- Plate that an electric motor bolts to, on top of a mulcher housing. The motor hangs out from it on one side.
- Motor: face 266 mm across, centring nose 130 mm, four M12 threads 26 mm deep on a 230 mm circle.
- On the other side a round steel support, 152 mm outside, is welded on, concentric with the nose. The nose and shaft run on through it.
- Bolts are put in from the support's side and need room for a socket.
- Loads: motor 110 kg with its centre about 200 mm from the face; 500 N m peak torque; belt pull of about 10 kN on the shaft, 240 mm from the face on the support's side.
- Vibration, dust, washing.
- 50 a year.

A ring is all that is needed, cut by laser from 19 mm S355. The thickness limits how far the weld pulls the motor's face, and a skim of up to 0.5 mm after welding makes it flat. It also suits M12 × 40 bolts, which then reach 21 mm into the motor's 26 mm threads.

The bore is 130.3 mm, so the nose centres the motor and the bolts only clamp. A laser holds a bore in 19 mm plate only to a few tenths, and the weld then shrinks it, so the nose might not go in. The bore is therefore cut at 127 mm, and turned to 130.3 mm after welding, in one setting with the face. At 274 mm outside, the ring covers the whole motor face and leaves 15 mm of steel outside each 13.5 mm bolt hole.

The bolt circle lies 39 mm outside the welded support. A hexagon head takes about 10 mm of that, which leaves room for the weld and a socket.

The motor's weight is a small load: 110 kg at 200 mm is 0.22 kN m. The belt is the main one: 10 kN at 240 mm is 2.4 kN m. Across the 230 mm bolt circle that puts about 10 kN on a bolt, which bends the ring over the 39 mm to the support with 0.4 kN m. Spread over some 100 mm of the ring, this gives about 70 N/mm², a fifth of the steel's yield strength. Flatness and bolt length set the thickness, not strength.

The model, in build123d:

```python
"""Motor flange."""

import math
from build123d import *

def polar(radius, degrees, centre=(0, 0)):
    return centre[0] + radius * math.cos(math.radians(degrees)), centre[1] + radius * math.sin(math.radians(degrees))


def ring_of(diameter, count, start=0, centre=(0, 0)):
    return [polar(diameter / 2, start + 360 * k / count, centre) for k in range(count)]


def corners_of(width, height, centre=(0, 0)):
    return [(centre[0] + i * width / 2, centre[1] + j * height / 2) for i, j in ((-1, -1), (1, -1), (1, 1), (-1, 1))]


T19 = 19.05
PIN_PLAY = 0.3  # round a pin in a cut hole
THROUGH = 60  # reach of a cut through a flat plate
SKIN_DEEP = 8  # reach of a cut through one face of a folded sheet
CLEAR = {3: 3.4, 5: 5.5, 6: 6.6, 8: 9, 10: 11, 12: 13.5, 16: 17.5, 20: 22}  # ISO 273; a hole at the screw's own size is tapped
PLAN = Plane.XY
UNIT_FEET = {}  # bought units that are screwed on from behind: thread, depth, places, cut-out
UNIT_FEET["Cooler pack"] = (12, 25, [(-300, 85), (300, 85), (-120, 85), (120, 85)], None)
UNIT_FEET["Engine mount"] = (16, 26, [(0, 0)], None)
UNIT_FEET["Exhaust cleaner"] = (10, 20, corners_of(210, 100), None)
UNIT_FEET["Air cleaner"] = UNIT_FEET["Brake resistor"] = (8, 16, corners_of(200, 40), None)
UNIT_FEET["Valve block"] = (10, 20, corners_of(300, 80), None)
UNIT_FEET["Implement socket"] = (8, 16, corners_of(70, 90), 56)
UNIT_FEET["Stop socket"] = (8, 16, corners_of(42, 42), 24)
UNIT_FEET["PTO motor"] = (16, 30, ring_of(260, 4, 45), None)
AIR_HOSE_D = 100
UNIT_FEET["Accumulator"] = (8, 18, [(0, -28), (0, 28)], None)
UNIT_FEET["Float accumulator"] = UNIT_FEET["Accumulator"]
UNIT_FEET["Shift valve"] = (6, 12, [(-45, 0), (45, 0)], None)
LATCH_BARREL = 20
UNIT_FEET.update({"Work lamp": (6, 14, [(-14, 0), (14, 0)], 13), "Pod camera": (5, 9, [(-34, 0), (34, 0)], 22),
                  "Pod handle": (5, 9, [(-52, 0), (52, 0)], (84, 40)), "Pod latch": (5, 9, [(0, -35), (0, 35)], (52, 52))})
UNIT_FEET.update({"Fuse box": (8, 16, corners_of(170, 90), None), "Inverter": (8, 16, corners_of(300, 140), None), "Battery": (8, 16, corners_of(300, 230), None), "Urea tank": (8, 16, corners_of(220, 160), None), "Oil tank": (8, 16, corners_of(220, 420), None),
                  "Link box": (8, 16, corners_of(310, 200), None), "Navigation computer": (6, 12, corners_of(210, 130), None), "Control box": (6, 12, corners_of(276, 136), None),
                  "Safety controller": (6, 12, corners_of(106, 86), None)})
UNIT_FEET.update({"Lidar": (6, 12, [(0, 0)], None), "Satellite dish": (6, 12, ring_of(80, 3), 22), "Satellite dome": (6, 12, ring_of(80, 3), 22), "Radio": (6, 12, corners_of(70, 120), 22),
                  "Whip antenna": (5, 9, [(-15, 0), (15, 0)], 10), "Console catch": (5, 9, [(-28, 0), (28, 0)], LATCH_BARREL + 1), "Intake duct": (6, 12, [(-118, 0), (-70, 0)], AIR_HOSE_D + 4)})
MOTOR_NOSE = (130, 70)
MOTOR_FLANGE_D = 274
UNIT_FEET.update({"Mulcher motor": (12, 26, ring_of(230, 4), None), "Data recorder": (6, 12, corners_of(170, 90), None)})
UNIT_FEET.update({"Radar": (6, 12, [(-42, 0), (42, 0)], 14), "Bumper camera": (5, 9, [(-17, 0), (17, 0)], 14), "Stop junction box": (6, 12, corners_of(170, 36), None)})


def outline(corners):
    """A face from its corners, with their roundings and chamfers."""
    points, edges, ends = [Vector(c[0], c[1]) for c in corners], [], []
    for k, corner in enumerate(corners):
        p, size = points[k], corner[2] if len(corner) > 2 else 0
        back, on = (points[k - 1] - p).normalized(), (points[(k + 1) % len(points)] - p).normalized()
        half = math.radians(back.get_angle(on)) / 2
        reach = size / math.tan(half) if size > 0 else -size
        ends.append((p + back * reach, p + on * reach, p + (back + on).normalized() * (size / math.sin(half) - size) if size > 0 else None))
    for k, (first, last, middle) in enumerate(ends):
        if (ends[k - 1][1] - first).length > 1e-6:
            edges.append(Edge.make_line(ends[k - 1][1], first))
        if middle is not None:
            edges.append(Edge.make_three_point_arc(first, middle, last))
        elif (last - first).length > 1e-6:
            edges.append(Edge.make_line(first, last))
    face = Face(Wire(edges))
    return face if face.normal_at().Z > 0 else -face


def window(width, height, centre=(0, 0), radius=0):
    return outline([(*c, radius) for c in corners_of(width, height, centre)])


def disc(diameter, centre=(0, 0)):
    return Face(Wire.make_circle(diameter / 2, Plane((*centre, 0))))


def annulus(outside, inside, centre=(0, 0)):
    return Face(disc(outside, centre).outer_wire(), [disc(inside, centre).outer_wire()])


def pad(plane, face, amount, mode=Mode.ADD):
    """Extrudes faces along the plane's normal."""
    extrude([plane * f for f in (face if isinstance(face, list) else [face])], amount, dir=plane.z_dir, mode=mode)


def cut(plane, faces, reach=THROUGH):
    pad(plane.offset(-reach), faces, 2 * reach, Mode.SUBTRACT)


def unit_holes(fittings, reach=SKIN_DEEP):
    """Screw holes and cut-outs in a panel for the units that sit on it."""
    for unit, plane in fittings:
        thread, _, places, opening = UNIT_FEET[unit]
        faces = [disc(CLEAR[thread], p) for p in places]
        if opening:
            faces.append(window(*opening, radius=5) if isinstance(opening, tuple) else disc(opening))
        cut(plane, faces, reach)


with BuildPart() as part:
    pad(PLAN, annulus(MOTOR_FLANGE_D, MOTOR_NOSE[0] + PIN_PLAY), -T19)
    unit_holes([("Mulcher motor", PLAN)], THROUGH)

result = part.part
```
